Two contact arms in a breaker pole each draw an arc. This part keeps the arcs apart above the steel plates they share, screens the mechanism from them, and stops the arms. Points are (u, z) in mm, forward from the rail floor and up from the underside; x runs from the pole's left face.

- Chamber walls: x 1.5 and 25.5.
- The arms turn about (55, 50). One is 2 thick at x 17.5, the other 1.5 at x 5.3. At 13 degrees open, their ends must stop at (26.9, 64.65).
- The part goes onto the arms from above. Together they then slide into the case along x, over fixed tips whose tops are at z 52.
- The fixed contact's upper face is at z 51, its horn's back at u 23.2. The plates end at z 38.8.
- Behind runs a 1 mm steel runner, centred on (3.2, 40.8), (11, 43.6), (20.5, 58), (20.5, 69.5).
- Case ribs can support it at u 32.9 and z 66.7.
- 180,000 a year.

Three walls do the three jobs, in one moulding of PA6-GF30 V0, which insulates and is flame-retardant.

The dividing wall stands between the arms at x 9.3 to 10.9. It follows the runner at the back and reaches down to the plates, where the arcs may share the stack. It is 1.6 mm thick in front and tapers to about 1 mm for the draw.

The front wall is 1.4 mm thick and leans on the case ribs. Its slits are 2.8 and 2.3 mm wide, which leaves 0.4 mm on each side of an arm: enough to guide it without gripping. They are open below, so the wall can drop over the arms.

The roof is the stop. Its underside is at z 64.65 and it is 2 mm thick, with the upper case ribs 0.05 mm above it to take the blow.

Over the fixed contact the dividing wall ends at z 52.2. Lower than 52, it would hit the main fixed tip on its way into the case.

The part in FreeCAD (millimetres):

```python
"""Partition."""

import FreeCAD as App
import Part
from FreeCAD import Vector
from math import cos, radians, sin, tan

PITCH = 27
HEIGHT = 110
WALL = 1.5
RIB = 1.4
DRAFT = 0.6
PLAY = 0.1
FAR = PITCH - WALL
TONGUE_T = 2
BRACKET_Z = 95
MAIN_X, MAIN_T, BYPASS_X, BYPASS_T, PARTITION_X = 17.5, 2, 5.3, 1.5, (9.3, 10.9)
CHAMBER_X, CHAMBER_FRONT, ROOF_T = (WALL + PLAY, FAR - PLAY), 31.4, 2
TIP = (27.9, 52)
TIP_SIZE = (4, 3.4, 1)
HORN_U = 23.2
RUNNER_T = 1
SILL = TIP[1] - TIP_SIZE[2]
TAIL_Z = BRACKET_Z - (TONGUE_T + RUNNER_T) / 2
RUNNER = [(3.2, 21), (3.2, 40.8), (11, 43.6), (20.5, 58), (20.5, 69.5), (10.5, 76), (10.5, TAIL_Z), (30, TAIL_Z)]
PLATE_Z = (21.8, 38.8)
PIVOT = (55, 50)
OPEN = 13
ARM_Z = (3, 8)


def turned(point, angle, about=(0, 0)):
    c, s = cos(radians(angle)), sin(radians(angle))
    return (about[0] + point[0] * c - point[1] * s, about[1] + point[0] * s + point[1] * c)


ROOF_Z = turned((-30.5, ARM_Z[1] - 1), -OPEN, PIVOT)[1] + 0.97


def box(x0, x1, z0, z1, start, end):
    """A box from u = start to the larger u = end, where u runs along -y."""
    return Part.makeBox(x1 - x0, end - start, z1 - z0, Vector(x0, -end, z0))


def tapered_box(x0, x1, z0, z1, start, end, taper):
    """A box from u = start to the smaller u = end; it narrows by taper degrees."""
    d = (start - end) * tan(radians(taper))
    return Part.makeWedge(x0, -start, z0, z0 + d, x0 + d, x1, -end, z1, z1 - d, x1 - d)


def tip_passage():
    # The dividing wall passes over the main fixed tip as it goes into the base
    return box(*PARTITION_X, 0, TIP[1] + 2 * PLAY, HORN_U - PLAY, CHAMBER_FRONT + RIB)


# Shuts the contact chamber off from the mechanism and parts its two arcs; its slits guide the arms and its roof stops them
back, horn = RUNNER[3][0] + RUNNER_T / 2 + PLAY, HORN_U - PLAY
wall = tapered_box(*PARTITION_X, PLATE_Z[1], ROOF_Z + 1, CHAMBER_FRONT, RUNNER[0][0], DRAFT)
outline = [(4.2, 0), (horn, 0), (horn, SILL), (CHAMBER_FRONT, SILL + PLAY), (CHAMBER_FRONT, HEIGHT), (back + PLAY, HEIGHT),
           (back + PLAY, 57.6), (11.5, 43), (4.2, 40.3)]
points = [Vector(0, -u, z) for u, z in outline]
wall = wall.common(Part.Face(Part.makePolygon(points + points[:1])).extrude(Vector(PITCH, 0, 0)))

roof = tapered_box(*CHAMBER_X, ROOF_Z, ROOF_Z + ROOF_T, CHAMBER_FRONT, back, DRAFT)

front = box(*CHAMBER_X, SILL + PLAY, ROOF_Z + ROOF_T, CHAMBER_FRONT, CHAMBER_FRONT + RIB)
for x, thickness in ((MAIN_X, MAIN_T), (BYPASS_X, BYPASS_T)):
    front = front.cut(box(x - thickness / 2 - 0.4, x + thickness / 2 + 0.4, 0, ROOF_Z, CHAMBER_FRONT, CHAMBER_FRONT + RIB))

partition = wall.fuse(roof).fuse(front).removeSplitter()
partition = partition.cut(tip_passage()).removeSplitter()

result = partition
Part.show(result)
```
